A servo motor of 40 mm diameter and 0.6 kg hangs through a 46 mm hole in a turntable and drives a toothed belt above it. This piece carries the motor, with the motor's face level with the turntable's top. The motor has a 22 mm pilot and four M4 threads on a 32 mm circle, on the x and y axes. The turntable has M4 threads at x = ±28, y = ±18 from the hole's middle. Along y the belt pulls with up to 130 N, and the motor must shift by at least 0.5 mm each way to tension it. The belt runs 7.5 mm above the turntable, and screw heads must stay below it. Five are made a year.

Height decides this plate. An M4 button head is 2.2 mm high, so 4 mm of plate brings the heads to 6.2 mm, which leaves 1.3 mm under the belt.

I cut it from aluminium 6061-T6, 70 × 52 mm, so that it bridges the 46 mm hole and reaches the turntable's threads with metal around them. Its own screws pass 4.5 mm holes.

For tensioning, the motor moves and the plate stays. The pilot hole is 23.5 mm and the motor's screw holes are 5.5 mm, which gives 0.75 mm each way without slots. Once the belt is tight, the four screws hold the motor by friction, and 130 N is little for them.

The price is a web of only 1.5 mm between the pilot hole and each screw hole. It carries no bending of note, because the motor's face bears on the plate around it.

CAD program (OpenSCAD, mm):

```openscad
// Motor plate, drawn upside down: z points down, and the turntable's top is at z = -45.
//
// The origin lies on the turntable's axis; the middle of the 46 mm hole is at y = 125.

$fn = 96;

BELT_CENTRES = 125;
MOTOR_FACE = -45;
WEB_FACE = -49;
MOTOR_CIRCLE = 32;
CLEAR_M4 = 4.5;
CLEAR_M5 = 5.5;
eps = 0.01;

// Places children on a bolt circle.
module ring(d, count, start = 0) {
    for (k = [0 : count - 1])
        rotate([0, 0, start + 360 * k / count])
            translate([d / 2, 0, 0])
                children();
}

// Places children at the corners of a rectangular hole pattern.
module four(x, y) {
    for (i = [-1, 1], j = [-1, 1])
        translate([i * x, j * y, 0])
            children();
}

// A box between limits, its upright corners rounded to r.
module block(x, y, z, r) {
    translate([x[0], y[0], z[0]])
        linear_extrude(height = z[1] - z[0])
            offset(r = r)
                offset(delta = -r)
                    square([x[1] - x[0], y[1] - y[0]]);
}

// A hole down from z = 0, open at both ends.
module hole(d, depth) {
    translate([0, 0, -depth - eps])
        cylinder(d = d, h = depth + 2 * eps);
}

MOTOR_PILOT = 23.5;
MOTOR_PLATE_SCREWS = [28, 18];

// Oversize for the motor's 22 mm pilot and M4 screws: it slides 0.75 each way to tension the belt.
module motor_holes() {
    hole(MOTOR_PILOT, 4);
    ring(MOTOR_CIRCLE, 4) hole(CLEAR_M5, 4);
}

module plate() {
    difference() {
        block([-35, 35], [BELT_CENTRES - 26, BELT_CENTRES + 26], [WEB_FACE, MOTOR_FACE], 6);
        translate([0, BELT_CENTRES, MOTOR_FACE]) {
            motor_holes();
            four(MOTOR_PLATE_SCREWS[0], MOTOR_PLATE_SCREWS[1]) hole(CLEAR_M4, 4);
        }
    }
}

plate();
```
